Pushed up by a thumb under a blind motor, this part draws a pawl out of the wall bracket's rack.

Datum: unit's centre line X, bottom face Y, back face Z forward (mm).
1. It slides on the back wall's inner face, Z 1.6, and comes out through the bottom wall, 1.6 thick. A cover lies at Z 10.
2. The pawl's body is 11 wide, at Y 77.8 to 84.2. Its wings reach to X ±9.3. Their undersides slope from Z 4.5 at Y 77.8 to Z 2.8 at Y 83.
3. The pawl must move forward by more than 1.4; stroke at most 8.
4. A return spring, 4 across and 15 long, lies on the centre line at Z 3.7. Its upper end bears on a fixed lug, 4 wide, at Y 59 to 61.
5. Fixed ribs at X 0 and ±3.3, from Z 2.2 up, end the stroke at Y 73. The thumb may push with 50 N.
6. 100,000 a year.

Acetal slides on plastic without grease, and one two-plate mould makes the whole shape.

Two prongs, 3.3 wide, pass the pawl's body at X 6 and lift its wings. Their ramps match the 1:3 slope. A stroke of 6 gives 2.0 of lift, less 0.1 of play under the wings and 0.1 behind the rod, which the pawl presses onto the back wall: 1.8, or 0.4 more than needed.

The crossbar that joins the prongs ends at Y 67, so it meets the fixed ribs after exactly 6. The thumb's force therefore ends in the crossbar and not in the ramps.

A window, 4.6 wide, lets the spring and its fixed lug sink into the rod, so that they stand only 1.5 above it. The two strips beside it are 2.2 × 2.5 each: 50 N / 11 mm² = 4.5 MPa.

The tab stands 6 out of the bottom, so that it is flush when fully pressed. Shoulders 13 wide stop the rod from falling out.

The part in build123d (millimetres):

```python
"""Release rod."""

from build123d import *

WALL = 1.6
DRAFT = 0.6  # degrees
FORK_IN, FORK_OUT, FORK_Y, FORK_BAR = 6, 9.3, 67, 4
RAMP, RAMP_TIP, RAMP_LOW, RAMP_HIGH = 1 / 3, 83, 2.7, 6.5
ROD_W = 9
ROD_T = 2.5
ROD_Z = WALL + 0.1
TAB_OUT, TAB_T, TAB_STOP = 6, 4.6, 2
SPRING_D = 4
ROD_SPRING_Y, ROD_SPRING_L, LUG_T = 44, 15, 2


def level(z):
    return Plane.XY.offset(z)


def slab(x0, x1, y0, y1, root, tip, draft=DRAFT):
    """A rib, pad or pocket that narrows from its root level to its tip level."""
    with BuildPart() as part:
        with BuildSketch(level(root)):
            with Locations(((x0 + x1) / 2, (y0 + y1) / 2)):
                Rectangle(abs(x1 - x0), abs(y1 - y0))
        extrude(amount=tip - root, taper=draft)
    return part.part


def bar(points, plane, length):
    """A section drawn on a plane, pushed out equally to both sides."""
    with BuildPart() as part:
        with BuildSketch(plane):
            Polygon(*points, align=None)
        extrude(amount=length / 2, both=True)
    return part.part


half, top, seat = ROD_W / 2, ROD_Z + ROD_T, SPRING_D / 2 + 0.3
with BuildPart() as rod:
    with BuildSketch(level(ROD_Z)):
        with Locations((0, TAB_STOP)):
            Rectangle(ROD_W, FORK_Y - TAB_STOP, align=(Align.CENTER, Align.MIN))
            Rectangle(ROD_W + 4, 3, align=(Align.CENTER, Align.MIN))  # stops on the bottom wall
        with Locations((0, FORK_Y)):
            Rectangle(2 * FORK_OUT, FORK_BAR, align=(Align.CENTER, Align.MAX))
        with Locations((0, ROD_SPRING_Y)):
            Rectangle(2 * seat, ROD_SPRING_L + LUG_T + 0.5, align=(Align.CENTER, Align.MIN), mode=Mode.SUBTRACT)
    extrude(amount=ROD_T, taper=DRAFT)
    add(slab(-seat, seat, ROD_SPRING_Y - LUG_T, ROD_SPRING_Y, ROD_Z, ROD_Z + SPRING_D))
    with BuildPart() as tab:
        add(slab(-half, half, -TAB_OUT, TAB_STOP + 1, ROD_Z, ROD_Z + TAB_T))
        fillet(tab.faces().sort_by(Axis.Z)[-1].edges(), 0.7)
    add(slab(-half + WALL, half - WALL, -TAB_OUT + WALL, TAB_STOP - 0.6, ROD_Z, ROD_Z + TAB_T - WALL), mode=Mode.SUBTRACT)
    crest = RAMP_TIP - (RAMP_HIGH - RAMP_LOW) / RAMP
    with BuildPart():  # two prongs with ramps
        add([slab(s * FORK_IN, s * FORK_OUT, FORK_Y - 1, RAMP_TIP, ROD_Z, RAMP_HIGH) for s in (-1, 1)])
        side = [(FORK_Y - 1, ROD_Z), (RAMP_TIP, ROD_Z), (RAMP_TIP, RAMP_LOW), (crest, RAMP_HIGH), (crest - 2, RAMP_HIGH), (FORK_Y, top), (FORK_Y - 1, top)]
        add(bar(side, Plane.YZ, 2 * FORK_OUT), mode=Mode.INTERSECT)

result = rod.part
```
